- Hollow output flange of a robot wrist; tools up to 25 kg bolt to it.
- Datum: the tool face.
- Tool side: eight M5 on a 68 mm circle, a 57 mm centring bore and a locating pin on the same circle, pressed in with a 6 mm shank.
- A lip seal for an 80 mm shaft runs on it between 5 and 15 mm from the datum.
- A crossed roller bearing, 70 mm bore × 13, sits from 23 to 36 mm.
- Above it a 0.3 mm shim and a mitre gear with a 70 mm bore; the gear's web lies 39 mm from the datum and takes twelve M3 and four 3 mm dowels on a 63.5 mm circle.
- A conduit passes through the middle.
- Peak torque 130 N m, in release-agent mist. Build 100 a year.

Tools, seal, bearing and gear all centre on this ring, so I turn it from C45 and bore it 57 mm right through.

The outside has two steps. 80 mm serves as the seal's track and as the shoulder for the bearing. 70 mm carries bearing and gear. That leaves a 6.5 mm wall, with 1.75 mm on each side of the M3 threads.

Four dowels carry the torque: 130 / 0.03175 / 4 = 1.0 kN each, or 145 MPa in a 3 mm pin. Their holes are reamed under size, for a press fit. The four share the load only if the holes line up with the gear's, so flange and gear are drilled and reamed together and stay a pair.

The flange ends at 38.6 mm, 0.4 mm short of the gear's web. The M3 screws therefore pull gear, shim and bearing ring together, and a thinner shim still leaves a gap.

Nickel plating keeps off the mist; the fits are masked.

The part in build123d (millimetres):

```python
"""Tool flange. The origin is the wrist's centre: the tool face, the brief's datum, lies at z = -90 and looks toward -z."""

import math
from typing import NamedTuple
from build123d import *

WRIST = 90
CENTRE = ((0, 0),)
ADD = Mode.ADD
CUT = Mode.SUBTRACT
G18, G14, G12 = 9.73, 13.16, 20.96  # major diameters of the pipe threads G1/8, G1/4 and G1/2, ISO 228
PITCH = {3: 0.5, 4: 0.7, 5: 0.8, 6: 1, 8: 1.25, 10: 1.5, 12: 1.75, 16: 2, 20: 2.5, G18: 0.907, G14: 1.337, G12: 1.814}
LEAD_IN = 0.5  # chamfer of bores, spigots and shaft ends
PRESS, LARGE_PRESS = 0.02, 0.03  # comes off the hole for a pressed standard part; the second, from 10 across
NIP = 0.1  # stays open beside a clamped bearing ring, so that the screws bear on the ring
GEAR_SHIM = 0.3


def circle_of(across, count, start=0, step=None, at=(0, 0)):
    """Spots on a pitch circle."""
    turns = [math.radians(start + k * (step or 360 / count)) for k in range(count)]
    return [(at[0] + across / 2 * math.cos(t), at[1] + across / 2 * math.sin(t)) for t in turns]


def point(side, level, spot=(0, 0)):
    place = list(spot[:2])
    place.insert("XYZ".index(side[-1]), level)
    return Vector(*place)


def sign(side):
    return -1 if side[0] == "-" else 1


def way(side):
    return point(side, sign(side))


def plane(axis, level):
    return Plane(point(axis, level), x_dir=point(axis, 0, (1, 0)), z_dir=way({"Y": "-Y"}.get(axis[-1], axis[-1])))


def on(side, level, spots=CENTRE):
    """Places on a face, each with its z pointing out of the face."""
    return [Plane(point(side, level, spot), x_dir=point(side, 0, (1, 0)), z_dir=way(side)).location for spot in spots]


def arcs_of(corners):
    """Start, middle and end of the arc at each corner (u, v, radius)."""
    spots, arcs = [Vector(*c[:2]) for c in corners], []
    for k, corner in enumerate(corners):
        here, r = spots[k], corner[2] if len(corner) > 2 else 0
        back, ahead = (spots[k - 1] - here).normalized(), (spots[(k + 1) % len(spots)] - here).normalized()
        half = math.radians(back.get_angle(ahead)) / 2
        arcs.append((here + back * (r / math.tan(half)), here + (back + ahead).normalized() * (r / math.sin(half) - r), here + ahead * (r / math.tan(half))) if r else (here,) * 3)
    return arcs


def sketch(axis, level, shape, spot=(0, 0)):
    """A circle (shape: its diameter) or a polygon with rounded corners."""
    if isinstance(shape, (int, float)):
        rim = Wire.make_circle(shape / 2)
    else:
        arcs, edges = arcs_of(shape), []
        for arc, following in zip(arcs, arcs[1:] + arcs[:1]):
            if (arc[0] - arc[2]).length > 1e-6:
                edges.append(Edge.make_three_point_arc(*arc))
            if (arc[2] - following[0]).length > 1e-6:
                edges.append(Edge.make_line(arc[2], following[0]))
        rim = Wire(edges)
    return plane(axis, level) * Pos(*spot) * Face(rim)


def pad(axis, shape, a, b, spots=CENTRE, mode=ADD):
    """Extrudes a sketch from level a to level b."""
    extrude([sketch(axis, min(a, b), shape, spot) for spot in spots], abs(b - a), dir=way(axis[-1]), mode=mode)


def spin(axis, profile, spot=(0, 0), mode=ADD):
    """Revolves a profile of (diameter, level) or (diameter, level, corner radius)."""
    origin, radial = point(axis, 0, spot), point(axis, 0, (-1, 0))
    half = sketch("Z", 0, [(d / 2, *rest) for d, *rest in profile])
    revolve(Plane(origin, x_dir=radial, z_dir=radial.cross(way(axis))) * half, Axis(origin, way(axis)), mode=mode)


def steps(start, *lands, bore=False, edge=LEAD_IN):
    """A turned contour from its lands (diameter, level at which it ends), with a chamfer on every outer edge."""
    out, contour = -1 if bore else 1, []
    for k, (d, end) in enumerate(lands):
        rises = [out * (d - lands[j][0]) / 2 if 0 <= j < len(lands) else 2 * edge for j in (k - 1, k + 1)]
        first, last = (min(edge, rise / 2) for rise in rises)
        contour += [(d - 2 * out * first, start), (d, start + first)] if first > 0 else [(d, start)]
        contour += [(d, end - last), (d - 2 * out * last, end)] if last > 0 else [(d, end)]
        start = end
    return contour


def turned(outside, inside=None):
    """A piece turned about z, from its two contours."""
    spin("Z", outside + (inside or [(0, outside[0][1]), (0, outside[-1][1])])[::-1])


class Cut(NamedTuple):
    """One machined feature."""
    kind: str
    side: str
    level: float
    spots: list
    size: object
    depth: float
    stock: float = 0  # metal that stands above the level
    cored: float = 0  # diameter that is open already


def reamed(side, level, spots, d, depth):
    return Cut("ream", side, level, spots, d, depth)


def tight(side, level, spots, d, depth):
    """A hole that is reamed under size, for a dowel or needle cup that has no floor to stop on."""
    return reamed(side, level, spots, d - (PRESS if d < 10 else LARGE_PRESS), depth)


def tapped(side, level, spots, d, depth):
    return Cut("tap", side, level, spots, d, depth)


def pilot_of(cut):
    """Diameter and depth of the drilled hole under a tap or reamer."""
    if cut.kind == "tap":
        core = cut.size - PITCH[cut.size] + 0.01
        return round(core, 1) if core < 13 else round(2 * core) / 2, cut.depth + 2.5 * PITCH[cut.size]
    return (round(cut.size, 1) - (0.1 if cut.size < 13 else 0.5), cut.depth + 1) if cut.kind == "ream" else (cut.size, cut.depth)


def machine(cuts):
    for cut in cuts:
        if cut.kind in ("face", "pocket", "sink", "slot"):
            pad(cut.side, cut.size, cut.level - sign(cut.side) * cut.depth, cut.level + sign(cut.side) * cut.stock, cut.spots, CUT)
            continue
        if cut.kind == "boss":
            extrude(sketch(cut.side, cut.level, 1000) - sketch(cut.side, cut.level, cut.size), cut.depth, dir=-way(cut.side), mode=CUT)
            spin(cut.side[1], [(cut.size - 2 * LEAD_IN, cut.level), (cut.size, cut.level), (cut.size, cut.level - sign(cut.side) * LEAD_IN)], mode=CUT)
            continue
        r, (d, deep) = cut.size / 2, pilot_of(cut)
        tip = [(d / 2, -deep), (0, -deep - 0.3 * d)]
        hole = [(r, 0), (r, -cut.depth), (d / 2, -cut.depth), *tip] if d < cut.size - 0.2 else [(r, 0), (r, -deep), tip[1]]
        wall = [(r + LEAD_IN, 0), (r, -LEAD_IN), (r, -deep), (0, -deep)] if cut.kind == "seat" else hole
        tool = Solid.revolve(sketch("Y", 0, [(0, 0), *wall]), 360, Axis.Z)
        add([place * tool for place in on(cut.side, cut.level, cut.spots)], mode=CUT)


WRIST_BEARING = (70, 100, 13)
J6_BEARING_AT = -54
WRIST_BORE = 57
MITRE_SEAT = J6_BEARING_AT + 3
MITRE_HOLES = circle_of(63.5, 16)
MITRE_PINS, MITRE_BOLTS = MITRE_HOLES[::4], [spot for k, spot in enumerate(MITRE_HOLES) if k % 4]
FLANGE_D, FLANGE_BOLTS, FLANGE_PIN = 80, circle_of(68, 8, 22.5), [(34, 0)]
J6_BEARING_FOOT = J6_BEARING_AT - WRIST_BEARING[2]
FLANGE_TOP = MITRE_SEAT - GEAR_SHIM - NIP
TOOL_FLANGE = steps(-WRIST, (FLANGE_D, J6_BEARING_FOOT), (WRIST_BEARING[0], FLANGE_TOP)), steps(-WRIST, (WRIST_BORE, FLANGE_TOP), bore=True)
TOOL_FLANGE_CUTS = [tapped("-Z", -WRIST, FLANGE_BOLTS, 5, 12), reamed("-Z", -WRIST, FLANGE_PIN, 6, 7), tapped("+Z", FLANGE_TOP, MITRE_BOLTS, 3, 8), tight("+Z", FLANGE_TOP, MITRE_PINS, 3, 6)]

with BuildPart() as flange:
    turned(*TOOL_FLANGE)
    machine(TOOL_FLANGE_CUTS)

result = flange.part
```
